We need the middle deck of a patrol robot's base, 200 a year, for dry indoor use. Datum: centre line, x across, front −y, mm.

Below, M6 screws join four posts (±150, ±104) and four rods (±167, ±45); each rod and its spring can push up with 180 N. Buffers hang on M6 studs at (±167, 0). Four M6 posts at (±130, ±85) stand on the deck and load it with up to 530 N each.

On top, reachable only from above:
- computer: M4 at (±70, −80.5), (±70, 10.5)
- camera brackets: M4 at (±66, −175.4), (±44.2, −192.9)
- two boards, 7 mm above the deck's top (10 mm above its underside): M3 at x = 5, 135 and x = −112, −12, each at y = 115, 185

Looms in 44 mm grommets pass at (±116, 20) and (−22, 214). Air rises above the wheels, x = ±190 to ±234.

The shell leaves radius 260, but a rib 10 mm wide behind each side seam, at y = 0, leaves only x = ±251. The front wall runs through (±36, −252), (±128, −178), (±174, −197).

Everything here is a hole in a flat plate, so I laser cut it from 3.04 mm aluminium 5052-H32 sheet, with no bends and no tooling.

The upper posts stand 28 mm from the lower ones, so 530 N bends the plate with up to 15 N m. A strip 60 mm wide takes that at about 160 MPa, below the sheet's yield of some 190.

The outline is a 250 mm radius, which passes the ribs at the side seams with only about 1 mm to spare. It is cut back in front to follow the wall with about 5 mm or more to spare. Its corners are rounded to 6 mm.

The fourteen M6 places are plain 6.6 mm holes. Nobody can hold a nut below, so the M4 places are 5.4 mm holes for pressed-in nuts, and the board places are 4.2 mm holes for pressed-in standoffs. Two slots of 110 × 34 mm at x = ±210 let the air up over the wheels.

CAD program (OpenSCAD, mm):

```openscad
// Sensor deck.

$fn = 96;

SIDES = [-1, 1];
BOND = 0.2;  // glue line
BAY_Z = 183;
FASCIA_DRAFT = 3;
FASCIA_CORNERS = [[38, -256], [129, -183]];  // nose, end of the window facet
FASCIA_WINDOW_Z = 209;
DECK_T = 3.04;
MID_R = 250;
LOWER_POST = [150, 104];
UPPER_POST = [130, 85];
CARRIAGE_X = 167;
ROD_Y = 45;
COMPUTER = [150, 115, 42];
COMPUTER_Y = -35;
CAMERA = [80, 24, 20];
BOARD_EDGE = 5;
POWER_BOARD = [140, 80];
BASE_BOARD = [110, 80];
LOOM_SLOT = [90, 44];

CLEAR_6 = 6.6;
// shank holes of self-clinching nuts and standoffs
CLINCH_3 = 4.2;
CLINCH_4 = 5.4;

function corners(x, y) = [for (i = SIDES, j = SIDES) [i * x, j * y]];
function pair(x, y = 0) = [for (i = SIDES) [i * x, y]];

// The four screws in the foot of a bought box.
function unit_fix(size) = corners(size[0] / 2 - 5, size[1] / 2 - 12);
function board_fix(size) = corners(size[0] / 2 - BOARD_EDGE, size[1] / 2 - BOARD_EDGE);

ROD_SPOTS = corners(CARRIAGE_X, ROD_Y);
BUMP_FIX = pair(CARRIAGE_X);
POST_HEADS = concat(corners(LOWER_POST[0], LOWER_POST[1]), ROD_SPOTS);
UPPER_FEET = corners(UPPER_POST[0], UPPER_POST[1]);
POWER_AT = [70, 150];
BASE_BOARD_AT = [-62, 150];
MID_LOOMS = concat(pair(116, 20), [[-22, 214]]);
LOOM_HOLE = LOOM_SLOT[1];
CAMERA_FOOT_HOLES = pair(14, 17);

nose = [[30, -246], [126, -172], [185, -190]];

module drill(places, d) {
    for (p = places) translate(p) circle(d = d);
}

module slot(length, width) {
    hull()
        for (j = SIDES)
            translate([0, j * (length - width) / 2]) circle(d = width);
}

// Places a camera foot behind each window facet.
module camera_feet() {
    middle = (FASCIA_CORNERS[0] + FASCIA_CORNERS[1]) / 2;
    along = FASCIA_CORNERS[1] - FASCIA_CORNERS[0];
    setback = tan(FASCIA_DRAFT) * (FASCIA_WINDOW_Z - BAY_Z - BOND);
    for (side = SIDES)
        translate([side * middle[0], middle[1]])
            rotate(side * atan2(along[1], along[0]))
                translate([0, setback + CAMERA[2] + 7])
                    children();
}

module outline() {
    offset(r = -6) offset(delta = 6)      // inner corners
        offset(r = 6) offset(delta = -6)  // outer corners
            difference() {
                circle(MID_R, $fn = 360);
                polygon(concat(
                    [for (i = [2:-1:0]) [-nose[i][0], nose[i][1]]],
                    nose,
                    [[260, nose[2][1]], [260, -300], [-260, -300], [-260, nose[2][1]]]
                ));
            }
}

module deck() {
    linear_extrude(height = DECK_T)
        difference() {
            outline();
            drill(MID_LOOMS, LOOM_HOLE);
            for (p = pair(210)) translate(p) slot(110, 34);  // air ways
            drill(concat(POST_HEADS, UPPER_FEET, BUMP_FIX), CLEAR_6);
            translate([0, COMPUTER_Y]) drill(unit_fix(COMPUTER), CLINCH_4);
            camera_feet() drill(CAMERA_FOOT_HOLES, CLINCH_4);
            translate(POWER_AT) drill(board_fix(POWER_BOARD), CLINCH_3);
            translate(BASE_BOARD_AT) drill(board_fix(BASE_BOARD), CLINCH_3);
        }
}

deck();
```
